A robot's cargo lid opens 85° about a hinge that lies behind and below its rear edge. One part links lid, hinge and drive. Coordinates: x from the centreline, y rearward, z up; lid shut.

- Lid: underside at z = 666, M4 inserts at x = ±36, y = 204, 221 and 238. Front edge 546 mm from the hinge.
- Hinge: 6 mm pins at y = 314, z = 660. The fixed ears with their bushes end at x = ±45; the pins' clips start at ±49.1.
- Drive link and return spring: 6 mm pins, 55 mm from the hinge, at y = 286.5, z = 612.4.
- The fixed top's edge, at y = 265, z = 697, must be cleared through the whole swing.
- Slots through the frame's ring: x = ±38 to ±54, y = 221 to 325. The ring's underside, z = 639, may serve as the open stop.
- Wind or a hand: 80 N at the front edge, lid open.
- Rain enters. 50 a year.

The fixed edge lies 61 mm from the hinge, between lid and pivot, so straight arms would hit it. The arms become goosenecks: arcs of 77 mm radius and 24 mm width about the hinge, whose inner edge at 65 mm passes the fixed edge with about 4 mm to spare.

Wet service and thin arms suit 3 mm 304 stainless, laser cut and bent. One channel forms the plate under the lid and both arms, which keeps the pin holes in line; these are reamed after bending. The inner faces are at x = ±45.5, just outside the bushes.

Each arm ends in a toe that lands under the ring at 85°, ahead of the slot. With 80 N at the lid's edge, 80 × 546 ÷ 95 = 460 N, or 230 N a toe. Bending in each arm is at most 21.8 N m over 288 mm³, 76 MPa. If a toe bears only at its tip, its root sees 218 N × 8.4 mm over 21 mm³, about 90 MPa. So the stop spares the drive, and needs no extra part.

CAD program (OpenSCAD, mm):

```openscad
// Lid bracket.

$fn = 96;

LINER_Z = 666;
RIB_X = 36;
RIM_Z = 645;
HINGE = [314, 660];  // y, z
LID_OPEN = 85;  // degrees
NECK_R = 77;
NECK_W = 24;
NECK_ANGLE = 64;
CRANK_R = 55;
CRANK_ANGLE = 60;
HEEL_W = 16;
TOE_L = 7;
TOE_H = 7;
STEEL_T = 3;
CHEEK_X = 45.5;
LID_PIN_D = 6;
LID_SCREWS = [for (x = [-RIB_X, RIB_X], y = [204, 221, 238]) [x, y]];
HINGE_SLOT = [16, 104, 3.2];
HINGE_SLOT_AT = [for (x = [-46, 46]) [x, 273]];
RING_T = 6;
RING_Z = RIM_Z - RING_T;
TOE_REACH = HINGE[0] - HINGE_SLOT_AT[0][1] + HINGE_SLOT[1] / 2 + TOE_L;
eps = 0.01;

function polar(r, angle) = r * [cos(angle), sin(angle)];

function arc(r, start, end, n = 48) =
    [for (i = [0 : n]) polar(r, start + (end - start) * i / n)];

// The rounded corner p of a counter-clockwise outline, between its neighbours a and b.
function rounded(a, p, b, r) =
    let (
        u = (a - p) / norm(a - p),
        v = (b - p) / norm(b - p),
        half = acos(u * v) / 2,
        centre = p + (u + v) / norm(u + v) * r / sin(half),
        start = atan2(u[0], -u[1])
    )
    [for (q = arc(r, start, start + 180 - 2 * half, 24)) centre + q];

// An upright outline with its two top corners rounded.
module arch(x, bottom, top, r) {
    hull() {
        for (side = [-1, 1])
            translate([side * (x - r), top - r])
                circle(r);
        translate([-x, bottom])
            square([2 * x, 1]);
    }
}

// What a gooseneck has beyond its elbow, about the hinge and with the lid open:
// its toe lies flat under the top ring, ahead of the slot.
module neck_heel() {
    outer = NECK_R + NECK_W / 2;
    inner = outer - HEEL_W;
    top = RING_Z - HINGE[1];
    elbow = 180 + NECK_ANGLE - LID_OPEN;
    back_z = top - TOE_H + 2.5;
    toe = [-TOE_REACH, top];
    tip = [2 - TOE_REACH, top - TOE_H];
    back = [-sqrt(inner * inner - back_z * back_z), back_z];
    throat = polar(NECK_R - NECK_W / 2, elbow);

    offset(r = -4) offset(delta = 4)
        polygon(concat(
            arc(outer, elbow, 180 - asin(top / outer)),
            [toe],
            rounded(toe, tip, back, 4),
            rounded(tip, back, throat, 4),
            [throat]
        ));
}

module gooseneck(root) {
    elbow = 180 + NECK_ANGLE;

    translate(HINGE)
        difference() {
            union() {
                difference() {
                    // The arc runs a degree into the heel.
                    polygon(concat(
                        arc(NECK_R + NECK_W / 2, 180, elbow + 1),
                        arc(NECK_R - NECK_W / 2, elbow + 1, 180)
                    ));
                    translate([-NECK_R - 20, root - 3 - HINGE[1]])
                        square([40, 20]);
                }
                rotate(elbow)
                    hull() {
                        circle(d = NECK_W);
                        translate([NECK_R, 0])
                            circle(d = NECK_W);
                    }
                rotate(LID_OPEN)
                    neck_heel();
            }
            for (p = [[0, 0], polar(CRANK_R, 180 + CRANK_ANGLE)])
                translate(p)
                    circle(d = LID_PIN_D);
        }
}

// A plate under the liner with two goosenecks, which pass beneath the seam to the hinge.
module lid_bracket() {
    x = CHEEK_X + STEEL_T / 2;
    rear = 247;
    front = 198;
    root = LINER_Z - 2 * STEEL_T;

    difference() {
        union() {
            translate([0, rear, 0])
                rotate([90, 0, 0])
                    linear_extrude(rear - front)
                        difference() {
                            arch(CHEEK_X + STEEL_T, root - 7, LINER_Z, 2 * STEEL_T);
                            arch(CHEEK_X, root - 8, LINER_Z - STEEL_T, STEEL_T);
                        }
            for (side = [-1, 1])
                translate([side * x, 0, 0])
                    rotate([90, 0, 90])
                        linear_extrude(STEEL_T, center = true)
                            gooseneck(root);
        }
        for (p = LID_SCREWS)
            translate([p[0], p[1], LINER_Z - STEEL_T - eps])
                cylinder(d = 5, h = STEEL_T + 2 * eps);
    }
}

lid_bracket();
```
